- Carries the rubber tread of a mower's driven wheel and passes the hub's torque to it: 9 N·m at peak, with about 40 N of weight.
- Datum: the drum's outer face on the wheel axis; outward is positive; mm.
- Hub: hexagon 24 across flats from −22 to −4, then an Ø18 spigot passing outward.
- Gearmotor nose: Ø38, fixed, ends at −24.
- Tread: bore Ø199, to sit stretched by 0.5%; reaches inboard to −27. Its inward lip lies on the outer face and has 30 round pockets, Ø8 × 8 deep, on radius 93.6.
- An outer disc lies on the same face and clamps the lip with five 4.2 mm screws on radius 71.5.
- Mud, water, stones, sun.
- 16,000 a year.

A stretched tread alone could creep under torque, so it is driven positively. Ten hollow pegs, 5 mm high, enter ten of the thirty pockets. At 9 N·m they share 9 / 0.0936 = 96 N, under 10 N each.

The drum is a 200 mm cup in glass-filled polypropylene, moulded with its open side inboard. Face and rim start from a 4 mm wall, and the rim has draft.

The hub sits in a hexagonal socket 18 mm long. With the pressure rising toward the corners, the peak torque gives about 5 MPa there. The socket ends at −22 and so runs 2 mm clear of the fixed nose.

Ten radial ribs, 2.8 mm thick, tie the socket to the rim. Every second one runs through a screw boss, so the disc's clamping force also goes into a rib.

The part in FreeCAD (millimetres):

```python
"""Wheel drum."""

import math
import FreeCAD as App
import Part
from FreeCAD import Vector

DOWN = Vector(0, 0, -1)
DRAFT = 1
PILOT = 3.3
BOSS = 9
WHEEL_Z = (-27, 13)
DRUM_R, DRUM_WALL = 100, 4
WINDOWS = 5
WHEEL_SCREW_R = 71.5
TREAD_POCKETS = (30, 93.6, 8, 8)  # count, circle, diameter, depth
HUB = dict(af=24, bore=12, spigot=18, long=18)  # on the shaft's shoulder, it runs clear of the gearmotor's nose


def polar(r, angle):
    return r * math.cos(math.radians(angle)), r * math.sin(math.radians(angle))


def tan(angle):
    return math.tan(math.radians(angle))


def peg(at, way, d, length, draft=0):
    """A round boss or core pin, d across where it starts; it narrows by its draft, or widens if that is negative."""
    if draft:
        return Part.makeCone(d / 2, d / 2 - length * tan(draft), length, at, way)
    return Part.makeCylinder(d / 2, length, at, way)


def lathe(points):
    """The (radius, z) polygon, turned about z."""
    corners = [Vector(r, 0, z) for r, z in points]
    face = Part.Face(Part.makePolygon(corners + corners[:1]))
    return face.revolve(Vector(0, 0, 0), Vector(0, 0, 1), 360)


def hexagon(across_flats, z):
    corners = [Vector(*polar(across_flats / math.sqrt(3), 60 * k), z) for k in range(6)]
    return Part.makePolygon(corners + corners[:1])


def tapered(across_flats, z0, z1, draft=DRAFT):
    """The hexagon at the height z0, drawn up or down to z1 as it narrows by its draft."""
    end = across_flats - 2 * abs(z1 - z0) * tan(draft)
    return Part.makeLoft([hexagon(across_flats, z0), hexagon(end, z1)], True, True)


def fin(a, b, z0, z1, t):
    """A rib from a to b in plan, t thick at z0 and thinner by its draft at z1."""
    along = Vector(b[0] - a[0], b[1] - a[1], 0).normalize()
    across = Vector(along.y, -along.x, 0)
    draft = abs(z1 - z0) * tan(0.55)
    sections = []
    for z, thick, back in ((z0, t, 0), (z1, t - 2 * draft, draft)):
        p, q = Vector(*a, z) + along * back, Vector(*b, z) - along * back
        side = across * (thick / 2)
        sections.append(Part.makePolygon([p - side, q - side, q + side, p + side, p - side]))
    return Part.makeLoft(sections, True, True)


def wheel_screws():
    return [polar(WHEEL_SCREW_R, 360 / WINDOWS * k) for k in range(WINDOWS)]


inner, wall = WHEEL_Z[0], DRUM_WALL
pockets, pocket_r, pocket_d, _ = TREAD_POCKETS
hub_end = -wall - HUB["long"]

drum = lathe([(0, 0), (0, -wall), (DRUM_R - wall, -wall), (DRUM_R + 0.9 - wall, inner), (DRUM_R + 0.45, inner), (DRUM_R, -0.6), (DRUM_R - 0.6, 0)])
drum = drum.fuse(tapered(HUB["af"] + 7.6, -1, hub_end, 0.6))
rib = fin((13, 0), (DRUM_R - 2, 0), -1, hub_end + 3, 2.8)
drum = drum.fuse([rib.rotated(Vector(0, 0, 0), Vector(0, 0, 1), 180 / WINDOWS * k) for k in range(2 * WINDOWS)])
drum = drum.fuse([peg(Vector(x, y, -1), DOWN, BOSS, 15, DRAFT) for x, y in wheel_screws()])
drum = drum.removeSplitter()

drum = drum.cut(tapered(HUB["af"] + 0.45, hub_end - 1, -wall, 0.5))
drum = drum.cut(peg(Vector(0, 0, 0), DOWN, HUB["spigot"] + 0.2, wall + 1))
drum = drum.cut([peg(Vector(x, y, 0), DOWN, PILOT, 14.4, 0.5) for x, y in wheel_screws()])

# pegs that drive the tread
tread_peg = lathe([(pocket_d / 2 - 0.1, -0.5), (pocket_d / 2 - 0.3, 5), (pocket_d / 2 - 2.2, 5), (pocket_d / 2 - 2.4, -0.5)])
count = pockets // 3
drum = drum.fuse([tread_peg.translated(Vector(*polar(pocket_r, 360 / count * k), 0)) for k in range(count)])

result = drum.removeSplitter()
Part.show(result)
```
